This plate closes a motion platform's base. Datum: plate centre, top face, x forward; patterns marked * repeat every 90°. A housing, 874 mm over its axis sides and 858 mm over its diagonals, sits on it with M6 threads at (430, ±120)* and, turned 45°, (422, ±100)*. A connector panel has M4 threads at x −428, y 0 and ±70. Rubber feet, 50 mm across, at (370.5, ±148)* end 9 mm below the datum. M8 floor anchors: (421, ±211)*. Units on top, M4: x ±109, y ±97 and ±180; x −302.5 and −377.5, y ±39.5; x −325, −375, 77 and 167, y 0; x 203, y ±55; 78 mm apart about (172, ±113), at ∓45°; 60 mm apart about (−158, ±132), at ±45°. M3 pillars: x −127, −217, y ±50. M6 earths: (−404, 20), (−85, ±46). Four people lift the 115 kg platform by it.

The feet end 9 mm below the top face. A 6 mm plate leaves them 3 mm proud, so the platform stands on rubber, and it gives the units' M4 screws 6 mm of thread. I cut it from 6061-T6 by laser; a router adds the chamfers and the 24 mm anchor seats.

The housing's screws come up from below with only 3 mm to the floor, so they are countersunk. Each foot passes a 56 mm hole with 3 mm to spare all round.

The octagon is 940 mm over its axis sides and 924 mm over its diagonals. That leaves a 33 mm rim outside the housing for the anchors and four hand slots, 92 × 24 mm. Outside each slot a strip 6 mm wide remains. A quarter of the weight, 282 N, bends it to about 282 × 92 / 8 / 36 = 90 MPa, and the chamfers above and below bring that to about 116 MPa, which 6061-T6 carries. Hands can't use the slots: the strip lies 3 mm above the floor, too low for fingers. So the four people lift by loops of webbing, 50 mm wide and 2 mm thick, threaded under the strips. Sharp lower edges would cut into the webbing, so the lower edges of slots and rim have 1 mm chamfers. The front edge has a V notch.

The part in build123d (millimetres):

```python
"""Floor flange. z = 0 is its underside; the brief's datum, the top face, is at z = 6."""

import math
from collections import namedtuple
from build123d import *

CLEAR = {3: 3.4, 4: 4.5, 5: 5.5, 6: 6.6, 8: 9, 10: 10.5}
SUNK_HEAD = 2.24  # ISO 10642 head, in thread diameters
LIFT = 3  # the absorbers stand this far out of the flange; a site's M8 anchors go through rubber washers
FLANGE, FLANGE_T, FLANGE_R, FLANGE_NOTCH, FLANGE_EDGE = (470, 462), 6, 80, (443, 26), 1.5
HAND_SLOT, HAND_SLOT_AT = (92, 24), 444
LOWER_EDGE = 1  # easy on the webbing, 50 x 2, that goes under the strips outside the slots for lifting
ANCHOR, ANCHOR_SEAT, ANCHOR_SEAT_DEPTH = (421, 211), 24, 2
HOUSING = (437, 429)
WALL = 14
FLOOR_SCREW_SIDE, FLOOR_SCREW_DIAGONAL = 120, 100  # along the walls
FLOOR = LIFT + FLANGE_T
ABSORBER_D = 50
PANEL_DEPTH = 20
PANEL_X = -438
PANEL_SCREWS = (-70, 0, 70)
INLET_PITCH = 39.5
SUPPLY_Y = (97, 180)
SUPPLY_HOLES = 218
REGULATOR_AT = (172, 113)
REGULATOR_HOLES = 78
FUSES_X = 203
FUSES_HOLES = 110
FILTER_X = -340
FILTER_HOLES = 75
RELAY_AT = (-158, 132)
RELAY_HOLES = 60
LOGIC_X = 122
LOGIC_HOLES = 90
BREAKER_X = -350
BREAKER_HOLES = 50
CONTROLLER_X = -172
CONTROLLER_HOLES = (90, 100)
EARTH_POINTS = {(-404, 20): 90, (-85, -46): 0, (-85, 46): 0}  # for the leads to inlets, hub and cover, and the way each lug points
BALL_AT = (353, 148)
POD_BOLT_X = (-21.5, 56.5)
POD_MIDDLE = sum(POD_BOLT_X) / 2
PAD_AT = (BALL_AT[0] + POD_MIDDLE, BALL_AT[1])
FLIP = Rot(180, 0, 0)
Arc = namedtuple("Arc", "r z radius")  # reached by an arc; a positive radius turns clockwise


def sin(a):
    return math.sin(math.radians(a))


def cos(a):
    return math.cos(math.radians(a))


def turned_by(point, a):
    return point[0] * cos(a) - point[1] * sin(a), point[0] * sin(a) + point[1] * cos(a)


def broken(profile):
    """A half section of (r, z), (r, z, chamfer) and Arc, with its chamfers worked in."""
    out = []
    for k, p in enumerate(profile):
        if isinstance(p, Arc) or len(p) == 2:
            out.append(p if isinstance(p, Arc) else Arc(*p, 0))
            continue
        for q in (profile[k - 1], profile[(k + 1) % len(profile)]):
            share = p[2] / math.dist(p[:2], q[:2])
            out.append(Arc(p[0] + (q[0] - p[0]) * share, p[1] + (q[1] - p[1]) * share, 0))
    return out


def half_section(profile):
    points = broken(profile)
    with BuildSketch(Plane.XZ) as section:
        with BuildLine():
            for a, b in zip(points, points[1:] + points[:1]):
                RadiusArc(a[:2], b[:2], b.radius) if b.radius else Line(a[:2], b[:2])
        make_face()
    return section.sketch


def eight(x, y):
    """The eight points (x, y) and (x, -y), repeated every 90 degrees."""
    return [turned_by((x, hand * y), side) for side, hand in SIDES]


SIDES = [(180 + 90 * ((k + 1) // 2), 1 - 2 * (k % 2)) for k in range(8)]  # each point's turn in degrees, and the sign of its y before the turn


def octagon(size, grow=0):
    side, diagonal = size[0] + grow, size[1] + grow
    corner = diagonal * math.sqrt(2) - side
    return [turned_by((side, y), a) for a in (0, 90, 180, 270) for y in (-corner, corner)]


def notched_octagon(size, radius, notch, notch_r, inset=0):
    corners, (apex, half) = octagon(size, -inset), notch
    slope = half / (size[0] - apex)
    apex -= inset * math.hypot(1, 1 / slope)
    half = (size[0] - inset - apex) * slope
    with BuildSketch() as outline:
        Polygon(corners[0], (corners[0][0], -half), (apex, 0), (corners[0][0], half), *corners[1:], align=None)
        fillet([v for v in outline.vertices() if abs(v.Y) > half + 1], radius - inset)
        fillet([v for v in outline.vertices() if abs(v.Y) < half + 1], notch_r)
    return outline.sketch


def sunk(d, depth):
    """A clearance hole into -z, countersunk for ISO 10642."""
    head, shank = SUNK_HEAD * d / 2, CLEAR[d] / 2
    with BuildPart() as hole:
        revolve(half_section([(0, 0), (head, 0), (shank, shank - head), (shank, -depth), (0, -depth)]), Axis.Z)
    return hole.part


def point(place, *xyz):
    return (place * Pos(*xyz)).position


FLOOR_SCREWS = eight(HOUSING[0] - WALL / 2, FLOOR_SCREW_SIDE) + [turned_by(p, 45) for p in eight(HOUSING[1] - WALL / 2, FLOOR_SCREW_DIAGONAL)]
PANEL_SCREW_AT = [(PANEL_X + PANEL_DEPTH / 2, y) for y in PANEL_SCREWS]
SUPPLY_PLACES = [Pos(0, s * y, FLOOR) for s in (1, -1) for y in SUPPLY_Y]
REGULATOR_PLACES, RELAY_PLACES = [[Pos(x, s * y, FLOOR) * Rot(0, 0, s * turn) for s in (1, -1)] for (x, y), turn in ((REGULATOR_AT, -45), (RELAY_AT, 45))]
FILTER_PLACES = [Pos(FILTER_X, s * INLET_PITCH, FLOOR) for s in (1, -1)]
LOGIC_PLACE, BREAKER_PLACE, FUSES_PLACE = Pos(LOGIC_X, 0, FLOOR), Pos(BREAKER_X, 0, FLOOR), Pos(FUSES_X, 0, FLOOR) * Rot(0, 0, 90)


def corners(size):
    return [(x * size[0] / 2, y * size[1] / 2) for x in (-1, 1) for y in (-1, 1)]


UNITS = ((SUPPLY_PLACES, SUPPLY_HOLES), (REGULATOR_PLACES, REGULATOR_HOLES), (FILTER_PLACES, FILTER_HOLES), (RELAY_PLACES, RELAY_HOLES),
         ([LOGIC_PLACE], LOGIC_HOLES), ([BREAKER_PLACE], BREAKER_HOLES), ([FUSES_PLACE], FUSES_HOLES))
UNIT_SCREWS = [tuple(point(p, s * span / 2, 0))[:2] for places, span in UNITS for p in places for s in (-1, 1)]
STANDOFFS = [(CONTROLLER_X + x, y) for x, y in corners(CONTROLLER_HOLES)]

with BuildPart() as flange:
    with BuildSketch():
        add(notched_octagon(FLANGE, FLANGE_R, FLANGE_NOTCH, 4))
        with PolarLocations(HAND_SLOT_AT, 4, 45):
            SlotOverall(*HAND_SLOT, rotation=90, mode=Mode.SUBTRACT)
    extrude(amount=FLANGE_T)
    chamfer(flange.edges().group_by(Axis.Z)[-1], FLANGE_EDGE)
    chamfer(flange.edges().group_by(Axis.Z)[0], LOWER_EDGE)
    with Locations(Pos(0, 0, FLANGE_T)):
        with Locations(*eight(*ANCHOR)):
            CounterBoreHole(CLEAR[8] / 2, ANCHOR_SEAT / 2, ANCHOR_SEAT_DEPTH)
        with Locations(*eight(*PAD_AT)):
            Hole(ABSORBER_D / 2 + 3)
        for d, holes in ((4, UNIT_SCREWS), (3, STANDOFFS), (6, EARTH_POINTS)):
            with Locations(*holes):
                Hole(d / 2)
    for d, holes in ((6, FLOOR_SCREWS), (4, PANEL_SCREW_AT)):
        with Locations(*[Pos(*p) * FLIP for p in holes]):
            add(sunk(d, FLANGE_T), mode=Mode.SUBTRACT)

result = flange.part
```
